The upper body of a toy robot turns on a leg base. This part keeps the two together and centred when the toy is lifted; base and legs weigh about 0.7 N. Datum: the waist axis, at the lower ends of the gearbox's feet. x is left, y is rear, z is up.

- Gearbox: four feet, 4.4 mm across, at x ±8.3, y ±16.7, each cored 1.9 mm wide and at least 8 mm deep.
- Base ring, which turns: underside at z 0.2, outward from 21.6 mm radius. Its collar has a 48.7 mm bore from z 0.2 down to −1.5.
- A 2 mm steel pin at x 16.5, y −6.2 ends at z −2 and needs support. The gear that turns on it, 10.6 mm across with its underside at z 0.2, must not drop off.
- Two yokes pass through the middle, within y ±10.7. Their outer faces, x 4.4 and −6.1, must be kept upright just below.
- Two gears, 3 mm wide, dip to z −0.3 within y ±15.
- During fitting from below, six 4.4 mm posts at 25.2 mm radius, 60° apart from x, must pass.

100,000 a year.

A disc under the ring does both main jobs. At 48.4 mm across it centres the collar with 0.15 mm of play, and its top lies 0.2 mm under the ring, so it touches only when the toy is lifted. It is 1.5 mm thick, to fill the collar's depth.

ABS is stiff enough for 0.7 N and moulds flat in a simple two-part tool. Four tapping screws go up into the feet, which sit in shallow cups, so that the cups and not the screws locate the disc.

The steel pin ends in a blind 2.04 mm pocket, 2.1 mm deep, in a boss below the disc. The disc's flat top, 0.2 mm under the gear, keeps it on the pin. A 10.7 by 23 mm window lets the yokes through, and a 5 by 33 mm slot along it clears the gears. Two lips hang 2.3 mm below the disc at x 4.5 and −6.2, and guide the yokes with 0.1 mm of play. Six notches, arcs of 4.9 mm diameter round the posts' centres, pass the posts.

CAD program (CadQuery, mm):

```python
"""Retainer. The origin is on the floor under the waist axis, 64 mm below the lower ends of the gearbox's feet; the axes point as in the brief."""

from math import acos, atan2, cos, hypot, radians, sin, tan
import cadquery as cq

WALL = 1.5
DRAFT = 0.7
SCREW_CLEAR = 2.5
BOSS = 4.6
CLOSE = 0.1
LEAD_IN = 0.3
PIN = 2.0
LEG_ANGLES = [-90 + 60 * k for k in range(6)]  # the toy's six legs; the posts stand midway between them
POST_R = 25.2
POST_D = 4.2
POST_ANGLES = [a + 30 for a in LEG_ANGLES]
RETAINER_R, RETAINER_Z, GUIDE_LOW = 24.2, (62.5, 64), 60.2
SPOOL_SCREWS = [(-3.9, -5.5), (-3.9, 5.5)]
MODULE = 0.5
WAIST_MODULE = 0.8
MESH_PLAY = 0.05
PINION_Z = 10
WHEEL_Z = 32
ORANGE_Z = 11
RING_TEETH = 55
CROWN_R, PINION_R = MODULE * WHEEL_Z / 2, MODULE * PINION_Z / 2
STAGE = CROWN_R + PINION_R + MESH_PLAY
MOTOR_X = 16
CROWN_PIN = (MOTOR_X, 4.3)
OUTPUT_R = WAIST_MODULE * (RING_TEETH - ORANGE_Z) / 2
OUTPUT_ANGLE = atan2(CROWN_PIN[1], CROWN_PIN[0]) - acos((OUTPUT_R ** 2 + hypot(*CROWN_PIN) ** 2 - STAGE ** 2) / (2 * OUTPUT_R * hypot(*CROWN_PIN)))
OUTPUT_PIN = (OUTPUT_R * cos(OUTPUT_ANGLE), OUTPUT_R * sin(OUTPUT_ANGLE))
YOKE_X = (1.6, 4.4)
CHEEK = YOKE_X[1] + CLOSE  # inner face of the left lip, which keeps a yoke upright
YOKE_RIB = 2.2 - SPOOL_SCREWS[0][0]  # the upper yoke's bosses and guide ribs reach this far
DECK_SCREWS = [(x, y) for x in (-8.3, 8.3) for y in (-16.7, 16.7)]
Z = cq.Vector(0, 0, 1)


def post(at, way, d, length, draft=DRAFT):
    """A round boss, peg or core pin, d across at its start; it narrows by the draft."""
    tip = d / 2 - length * tan(radians(draft))
    return cq.Solid.makeCone(d / 2, tip, length, cq.Vector(*at), way)


def rib(x0, x1, y0, y1, z0, z1, draft=DRAFT):
    """A block that narrows by the draft from z0 to z1."""
    less = abs(z1 - z0) * tan(radians(draft))
    width, depth = abs(x1 - x0), abs(y1 - y0)
    return (
        cq.Workplane("XY", origin=((x0 + x1) / 2, (y0 + y1) / 2, z0))
        .rect(width, depth)
        .workplane(offset=z1 - z0)
        .rect(width - 2 * less, depth - 2 * less)
        .loft(ruled=True)
    )


low, top = RETAINER_Z
floor = cq.Workplane("XY", origin=(0, 0, low))
disc = floor.circle(RETAINER_R).extrude(top - low).faces(">Z").edges().chamfer(0.3)

for x, y in DECK_SCREWS:  # cups that take the gearbox's feet
    disc = disc.union(post((x, y, top), Z, BOSS + 1.6, 0.8, 10))
    disc = disc.cut(post((x, y, top), Z, BOSS - 0.1, 1, -15))
disc = disc.cut(floor.pushPoints(DECK_SCREWS).circle(SCREW_CLEAR / 2).extrude(3))
disc = disc.cut(cq.Workplane("XY", origin=(0, 0, top)).circle(26).circle(21.3).extrude(2))

disc = disc.union(post((*OUTPUT_PIN, low), -Z, BOSS, 1.4))
pin_hole = (
    cq.Workplane("XZ", origin=(*OUTPUT_PIN, 0))
    .polyline([(0, top - 2.1), (PIN / 2 + 0.02, top - 2.1), (PIN / 2 + 0.02, top - 0.4), (PIN / 2 + 0.4, top), (0, top)])
    .close()
    .revolve(360, (0, 0, 0), (0, 1, 0))
)
disc = disc.cut(pin_hole)

# notches that pass the base's six posts
disc = disc.cut(floor.polarArray(POST_R, POST_ANGLES[0], 360, 6).circle((POST_D + 0.7) / 2).extrude(3))

left, right = CHEEK, -YOKE_RIB - CLOSE
for x, way in ((left, 1), (right, -1)):  # two lips guide the yokes
    disc = disc.union(rib(x, x + way * WALL, -7.5, 7.5, low, GUIDE_LOW))

# the yokes pass here
for x, width, depth in (((left + right) / 2, left - right, 23), (0, 5, 33)):
    opening = cq.Workplane("XY", origin=(x, 0, low)).rect(width, depth).extrude(3).edges("|Z").fillet(1)
    disc = disc.cut(opening)
disc = disc.cut(rib(right, left, -10, 10, top - LEAD_IN, top + 0.1, draft=-45))

result = disc
```
